A screw jack lifts a carriage by pushing up under this shelf, which is welded to the rear face of a cross beam. Datum: the beam's face, on the jack's centre line.

- Jack axis 145 mm behind the face. The jack's case is 104 mm wide and reaches from 64 to 210 mm.
- Four M10 threads in the case's top, 80 mm apart sideways and 100 mm lengthwise, centred on the axis; screws go in from above.
- The spindle's upper end, with a 38 mm collar on it, passes up through the shelf.
- Two upright ribs, 10 mm thick and 62 mm high, will be welded on top and to the beam, with 102 mm between them.
- Thrust: 8.2 kN, and 25 kN if the lift jams.

We build 60 a year.

At 25 kN the root moment is 25 × 0.145 = 3.6 kN m. A flat shelf 130 mm wide and 15 mm thick would see over 700 MPa, so it depends on the ribs. With them the section reaches about 127 MPa.

The width of 130 mm leaves 4 mm outside each rib for a small weld. The jack's case is 2 mm wider than the gap between the ribs, so its thrust enters almost directly under them and the plate hardly bends between. That is why 15 mm is enough.

The length of 220 mm ends 10 mm behind the case. The spindle's hole is 42 mm, which lets the collar through with 2 mm all round. The screw holes are 11 mm, so the jack can be lined up before it is tightened. The S355 plate is cut by laser and drilled, then welded.

CAD program (FreeCAD, mm):

```python
"""Jack shelf. The origin is the middle of its underside, 110 mm behind the beam's face; y runs rearward and z up. JACK_Y is measured from the middle of the beam, which is 200 mm deep."""

import FreeCAD as App
import Part
from FreeCAD import Vector

CROSS = (200, 100)
JACK_Y = 245
JACK_HOLES = (80, 100)
JACK_SHELF = (130, 220, 15)
SIDES = (-1, 1)
CLEAR = {3: 3.4, 4: 4.5, 5: 5.5, 6: 6.6, 8: 9, 10: 11, 12: 13.5, 16: 17.5}


def grid(w, h, at=(0, 0)):
    return [(at[0] + i * w / 2, at[1] + j * h / 2) for i in SIDES for j in SIDES]


def holes(shape, d, z0, z1, at=((0, 0),)):
    return shape.cut([Part.makeCylinder(d / 2, abs(z1 - z0), Vector(x, y, min(z0, z1))) for x, y in at])


JACK_SHELF_Y = CROSS[0] / 2 + JACK_SHELF[1] / 2


def jack_shelf_holes():
    return grid(*JACK_HOLES, (0, JACK_Y - JACK_SHELF_Y))


w, l, t = JACK_SHELF
part = Part.makeBox(w, l, t, Vector(-w / 2, -l / 2, 0))
rear_corners = [e for e in part.Edges if e.BoundBox.ZLength > t / 2 and e.CenterOfMass.y > 0]
part = part.makeFillet(10, rear_corners)
part = holes(part, 42, 0, t, [(0, JACK_Y - JACK_SHELF_Y)])
part = holes(part, CLEAR[10], 0, t, jack_shelf_holes())

result = part
Part.show(result)
```
